A floor-cleaning robot drags a suction nozzle behind it, and this part is the nozzle's roof; rubber skirts on its front and rear edges close the channel below. Measured from the middle of the front edge at floor level, two suction tubes of 38 mm outside and 34 mm bore stand on it at 155 mm to each side and 22 mm back, each drawing 1.5 m³/min, and two 6 mm stainless arms carry it by its top, 24 mm above the floor, at 212 to 218 mm to each side and from 4 to 29 mm back. It must sweep at least 550 mm, stay within 348 mm of the middle, let 10 mm crumbs pass beneath and survive abrasive dust; 20 a year.

Arms and tubes are welded on and grit scours it, so I cut it from 304 plate by laser. At 10 mm thick the plate leaves 14 mm above the floor for the crumbs, and its edges can take M4 threads for the skirts.

It is 620 mm wide. Each outlet draws from both sides, 0.0125 m³/s from each. A channel 16 mm wide throughout would need 56 m/s beside the outlet, and a wide one would be sluggish at its ends. So the rear edge runs out from 16 mm at the ends and 18 mm in the middle to about 44 mm at the outlets, where the air moves at 20 m/s. That leaves 5 mm of plate before and behind each 34 mm hole. The rear edge's three bends are rounded to 100 mm, so that a skirt can follow them.

The threaded holes are 11.6 mm deep with their drill points. Front and rear ones are staggered, because in the narrow parts two opposite holes would meet.

The part in CadQuery (millimetres):

```python
"""Nozzle channel. The roof of a low channel, whose walls are the two skirts. Its ends are open, and draw in the dirt from beside it."""

from math import atan, degrees, radians, tan
import cadquery as cq

SIDES = (1, -1)  # left, right
PITCH = {3: 0.5, 4: 0.7, 5: 0.8, 6: 1, 8: 1.25, 10: 1.5}
NOZZLE_FRONT, NOZZLE_HALF, NOZZLE_LIP, NOZZLE_T = 483, 310, 14, 10
NOZZLE_NARROW, NOZZLE_WIDE, NOZZLE_BEND = 16, 46, 100
SPIGOT_X = NOZZLE_HALF / 2
TAPER = degrees(atan((NOZZLE_WIDE - NOZZLE_NARROW) / SPIGOT_X))
STRIP_Z = NOZZLE_LIP + NOZZLE_T / 2
STRIP_THREAD = 8.5
FRONT_SCREW_U = (60, 132)
REAR_SCREW_U = (40, 120)
PIPE_D = 38
PIPE_WALL = 2
HOSE_Y = 505


def blind_thread(d, mouth, depth):
    """Corners of a tapped hole that goes down from z = mouth: thread, core and the drill's point."""
    core, floor = d - PITCH[d], mouth - depth - 3 * PITCH[d]
    return [(d, mouth), (d, mouth - depth), (core, mouth - depth), (core, floor), (0, floor - 0.3 * core)]


FRONT_SCREW_X = [s * SPIGOT_X + k * u for s in SIDES for k in SIDES for u in FRONT_SCREW_U]
FRONT_EDGE = [cq.Location((x, 0, STRIP_Z), (90, 0, 0)) for x in FRONT_SCREW_X]  # the skirts' screws on the nozzle's edges
REAR_EDGE = [
    cq.Location((s * SPIGOT_X + k * u, NOZZLE_WIDE - u * tan(radians(TAPER)), STRIP_Z), (90, 0, 180 - k * TAPER))
    for s in SIDES
    for k in SIDES
    for u in REAR_SCREW_U
]


def make_tap_hole(d, mouth, depth):
    corners = [(0, mouth), *blind_thread(d, mouth, depth)]
    return (
        cq.Workplane("XZ")
        .polyline([(diameter / 2, z) for diameter, z in corners])
        .close()
        .revolve(360, (0, 0, 0), (0, 1, 0))
        .val()
    )


def rear_edge():
    """The corners of the nozzle's rear edge; the front edge lies on y = 0."""
    return [(k * SPIGOT_X, NOZZLE_WIDE if k % 2 else NOZZLE_NARROW) for k in range(-2, 3)]


channel = (
    cq.Workplane("XY", origin=(0, 0, NOZZLE_LIP))
    .polyline([(NOZZLE_HALF, 0), (-NOZZLE_HALF, 0), *rear_edge()])
    .close()
    .extrude(NOZZLE_T)
    .edges("|Z")
    .filter(lambda e: abs(e.Center().x) < SPIGOT_X + 1)
    .fillet(NOZZLE_BEND)
    .faces(">Z")
    .workplane(origin=(0, 0, 0))
    .pushPoints([(s * SPIGOT_X, HOSE_Y - NOZZLE_FRONT) for s in SIDES])
    .hole(PIPE_D - 2 * PIPE_WALL)
)

tap_hole = make_tap_hole(4, 0, STRIP_THREAD)
for place in FRONT_EDGE + REAR_EDGE:
    channel = channel.cut(cq.Workplane(obj=tap_hole.moved(place)))

result = channel
```
